A robot's elbow hangs between two side plates; design one that serves either side of either arm. From the elbow pivot, y runs backward and z up the arm. A spherical bearing, 6 x 14 mm with a 4 mm wide outer ring, sits at the pivot and another at (22, 21.4), where the elbow's motor swings and puts up to 650 N on each plate. A link that folds the forearm pulls with about 300 N on a pin at (-13, 0.4). The plate ends at z = 91 on an end block, with M3 screws at y = ±13 and 3 mm dowels at ±7.5, all at z = 87. A web between the plates takes M3 at y = -2.5, z = 43 and 73. Above the end, a 3 mm dowel circles 22.5 mm from the arm's axis and must meet a stop face at y = -2.7; it hangs from a block at z = 96 down to z = 91.5. The elbow is bare and should look slim. Forty a year.

Everything here lies in one plane, so a flat 4 mm plate does it, as thick as the bearing's outer ring. Laser cutting in 6061-T6 gives any outline at no extra cost; bearing seats, pin hole and dowel holes are then reamed. The pressure on the motor's bearing seat is only 650 / (14 x 4) = 12 MPa.

The outline is a taut band round what it must hold: a 20 mm radius about the pivot, 10 mm about the motor's bearing, and a 40 mm wide end for the block. Between the pin hole and the pivot's seat, 4 mm of metal remains.

The stop is part of the outline: a lug 10 mm wide that stands 4 mm above the end, with its edge on the required line. That saves a separate piece.

The dowel holes are drilled together with the end block, so both bearings stay true to the arm. Having no inner or outer face of its own, the same plate fits either side.

The part in build123d (millimetres):

```python
"""Upper elbow plate."""

import math
from types import SimpleNamespace as Sizes
from build123d import *

UPPER_ARM = 237
ELBOW_LINK = 42
NEMA14 = dict(frame=35, bolts=26, m=3, pilot=22, shaft=5)
ELBOW_DRIVE = Sizes(name="Elbow", **NEMA14, pilot_h=4, length=36, tail=18, brake=True, d=6, lead=1, screw=50.3, nut_d=12, nut_l=6, nose=10, nose_pitch=1, nose_l=7, thrust=(5, 14, 7), collar=(8, 2.5),
                    closed=12, torque=0.23, amps=1.0, grams=(195, 55, 7))
OVERRUN = 3
TWIST_STOP = Sizes(d=3, long=12, out=4.5, radius=22.5, lug=(10, 4))  # lug: width and height
BOND = 0.02  # a bearing's seat over its outer ring, filled with retaining compound
PIVOT_6 = Sizes(d=6, outer=14, ear=4, gap=1, proud=1, sphere=10, recess=16, pilot=2, m=4, thread=6, head=8.5, head_h=2.2)  # ISO 12240-1, GE 6 C: 9 kN static
DOWEL = 3
DOWEL_FIT = 0.02
ARM_TWIST_Z = -147
ELBOW_RANGE, CROSS_CRANK = (0, 80), 13
ELBOW_LEVER, ELBOW_SQUARE, ELBOW_CRADLE_Y = 23, 24, 22  # the lever stands square at this bend, so that the straight arm has its full torque
ELBOW_R = 20
ELBOW_Y = (-20, 32)
WEB_Y, WEB_Z, WEB_BOLT = (-5.5, 0.5), (34, 82), 15  # ties the upper plates together
END_T = 8
END_BOLT = 13
END_DOWEL = 7.5
CROSS_PIN = Sizes(head=7, head_h=0.8, journal=5, shank=4)
X, Y, Z = Vector(1, 0, 0), Vector(0, 1, 0), Vector(0, 0, 1)
BOTH = (1, -1)
CLEAR = {2: 2.4, 2.5: 2.9, 3: 3.4, 4: 4.5, 5: 5.5, 6: 6.6, 8: 9}
DRILL_POINT = 0.3  # height of a 118 degree point for each millimetre of diameter


def sin(degrees):
    return math.sin(math.radians(degrees))


def cos(degrees):
    return math.cos(math.radians(degrees))


def polar(radius, degrees):
    return radius * cos(degrees), radius * sin(degrees)


def facing(at, z, x=None):
    """The place at a point whose z looks that way."""
    return Location(Plane(Vector(at), x_dir=x, z_dir=Vector(z)))


def turned(profile, at=(0, 0, 0), along=Z, mode=Mode.ADD):
    """Revolves a closed profile of (radius, height) about an axis."""
    place = facing(at, along)
    half = Face(Wire.make_polygon([(r, 0, h) for r, h in profile]))
    add(Solid.revolve(half, 360, Axis.Z).moved(place), mode=mode)


def bore(at, into, d, depth, lead=0, point=False):
    """A plain hole, with a lead-in chamfer or a drill's point if asked for."""
    mouth = [(d / 2 + lead, 0), (d / 2, lead)] if lead else [(d / 2, 0)]
    turned([(0, 0), *mouth, (d / 2, depth), (0, depth + point * DRILL_POINT * d)], at, into, Mode.SUBTRACT)


def outline(corners):
    """A face from corners (x, y) or (x, y, radius of the fillet there)."""
    face = Face(Wire.make_polygon([(*c[:2], 0) for c in corners]))
    for x, y, radius in (c for c in corners if len(c) > 2 and c[2]):
        face = face.fillet_2d(radius, [min(face.vertices(), key=lambda v: math.hypot(v.X - x, v.Y - y))])
    return face


def rectangle(width, height, radius=0):
    return outline([(i * width / 2, j * height / 2, radius) for i, j in ((-1, -1), (1, -1), (1, 1), (-1, 1))])


def taut(first, second):
    """Both ends of the straight that runs anticlockwise from one disc (x, y, radius) to the next."""
    (x0, y0, r0), (x1, y1, r1) = first, second
    out = math.atan2(y1 - y0, x1 - x0) - math.acos((r0 - r1) / math.hypot(x1 - x0, y1 - y0))
    normal = Vector(math.cos(out), math.sin(out))
    return Vector(x0, y0) + normal * r0, Vector(x1, y1) + normal * r1


def wrapped(discs):
    """The face inside a taut band round discs (x, y, radius), taken anticlockwise; a negative radius makes a hollow."""
    runs = [taut(*pair) for pair in zip(discs, [*discs[1:], discs[0]])]
    edges = []
    for (start, end), (onward, _) in zip(runs, [*runs[1:], runs[0]]):
        edges.append(Edge.make_line(start, end))
        if (onward - end).length > 1e-6:
            edges.append(Edge.make_tangent_arc(end, end - start, onward))
    return Face(Wire(edges))


def slab(face, plane, start, end, mode=Mode.ADD):
    """Extrudes a flat face between two heights. On "xz" the heights are y, on "yz" they are x."""
    base, way = {"xy": (Plane.XY, Z), "xz": (Plane.XZ, Y), "yz": (Plane.YZ, X)}[plane]
    extrude(Pos(way * start) * (base * face), amount=end - start, dir=way, mode=mode)


def turn(point, degrees):
    """A point of a plane, turned anticlockwise about its origin."""
    return Vector(*point).rotate(Axis.Z, degrees)


def crossed_pins(a, b, crank_a, crank_b, side):
    """The pins of a link that crosses between two pivots, square to both cranks; side is where the second pin lies."""
    run = Vector(*b) - Vector(*a)
    arm = turn(run.normalized(), side * (90 + math.degrees(math.asin((crank_a + crank_b) / run.length))))
    return Vector(*a) - arm * crank_a, Vector(*b) + arm * crank_b


ELBOW_MID = sum(ELBOW_RANGE) / 2
ELBOW_PIN = polar(ELBOW_LEVER, ELBOW_SQUARE)  # y and z on the middle link, which hangs in the pivot and carries the forearm at its other end
ELBOW_CRADLE = (ELBOW_CRADLE_Y, ELBOW_PIN[1] + ELBOW_DRIVE.closed)
ELBOW_TOP = UPPER_ARM + ARM_TWIST_Z + 1
CROSS_MID = crossed_pins((0, 0), (0, -ELBOW_LINK), CROSS_CRANK, CROSS_CRANK, 1)  # on the middle link, half folded
UPPER_PIN = turn(CROSS_MID[0], -ELBOW_MID)


def elbow_plate(discs, end, holes):
    """A lug stands on its end, for the stop dowel of the twist beyond."""
    t, (wide, high), face = PIVOT_6.ear, TWIST_STOP.lug, -TWIST_STOP.radius * sin(OVERRUN) - TWIST_STOP.d / 2
    with BuildPart() as plate:
        slab(wrapped(discs), "yz", -t / 2, t / 2)
        slab(Pos(face - wide / 2, end) * rectangle(wide, 2 * high, 0.5), "yz", -t / 2, t / 2)
        for d, y, z in holes:
            bore((-t / 2, y, z), X, d, t)
    return plate.part


def end_holes(z):
    """For the screws and dowels of an end block: diameter, y and z."""
    return [(d, s * y, z) for d, y in ((CLEAR[3], END_BOLT), (DOWEL + DOWEL_FIT, END_DOWEL)) for s in BOTH]


WEB_BOLTS = [(sum(WEB_Y) / 2, sum(WEB_Z) / 2 + s * WEB_BOLT) for s in BOTH]

front, back = ELBOW_Y

result = elbow_plate([(0, 0, ELBOW_R), (*ELBOW_CRADLE, back - ELBOW_CRADLE_Y), (-front - 2, ELBOW_TOP - 2, 2), (front + 2, ELBOW_TOP - 2, 2)], ELBOW_TOP,
                   [(PIVOT_6.outer + BOND, 0, 0), (PIVOT_6.outer + BOND, *ELBOW_CRADLE), (CROSS_PIN.shank, UPPER_PIN.X, UPPER_PIN.Y),
                    *end_holes(ELBOW_TOP - END_T / 2), *[(CLEAR[3], y, z) for y, z in WEB_BOLTS]])
```
